A cornet's third slide must stop at the end of its throw, yet come right out for cleaning once a pupil has cleared the stop by hand, without removing it. The stop sits in an M3 x 0.5 hole through a post 6 mm thick, on a fixed tube 13.5 mm outside; the hole runs across the tube, its axis passes 9 mm from the tube's, and the post is centred on the tube. On one side of the post a lug on the moving slide travels along the tube, its nearest edge 0.35 mm from the post's face, and strikes the stop with up to 20 N; the other side is free for the fingers, and 3,000 are needed a year for use in sweat and grease.

A screw whose tip is the stop answers both needs. Its thread is 8.5 mm long, so with the shoulder against the 6 mm post the tip stands out 2.5 mm into the lug's path. Five turns bring it flush, and the lug passes while the screw stays in the post.

At worst the lug pushes on the very tip: 20 x 2.5 = 50 N mm on a 2.4 mm core is 37 MPa, which is low for brass C360. It is turned from bar and nickel plated.

The head is 6.5 mm across and 3 mm thick, for finger and thumb. Right against the post it would cut into the tube: its rounded edge would lie 6.6 mm from the tube's axis, inside the 6.75 mm radius. A neck 4.5 mm thick and 5.5 mm long carries it out to where it clears the tube by 3.7 mm.

The part in CadQuery (millimetres):

```python
"""Stop screw."""

import cadquery as cq

RELIEF = 1.2
RELIEF_DEPTH = 0.35
SMALL_THREAD = 3
STOP_THREAD_L, STOP_NECK_D, STOP_NECK_L, STOP_HEAD_D, STOP_HEAD_T = 8.5, 4.5, 5.5, 6.5, 3


def threaded(d, tip, shoulder):
    """Corners of a male thread, from its chamfered tip through the relief to the shoulder."""
    way, root = (1 if shoulder > tip else -1), d / 2 - RELIEF_DEPTH
    return [(root, tip), (d / 2, tip + way * RELIEF_DEPTH), (d / 2, shoulder - way * RELIEF), (root, shoulder - way * (RELIEF - RELIEF_DEPTH)), (root, shoulder)]


head = STOP_THREAD_L + STOP_NECK_L
result = (
    cq.Workplane("XZ")
    .polyline([(0, 0), *threaded(SMALL_THREAD, 0, STOP_THREAD_L), (STOP_NECK_D / 2, STOP_THREAD_L), (STOP_NECK_D / 2, head),
               (STOP_HEAD_D / 2, head), (STOP_HEAD_D / 2, head + STOP_HEAD_T), (0, head + STOP_HEAD_T)])
    .close()
    .revolve(360, (0, 0), (0, 1))
    .edges("%CIRCLE")
    .edges(cq.selectors.RadiusNthSelector(-1))
    .fillet(0.4)
)
```
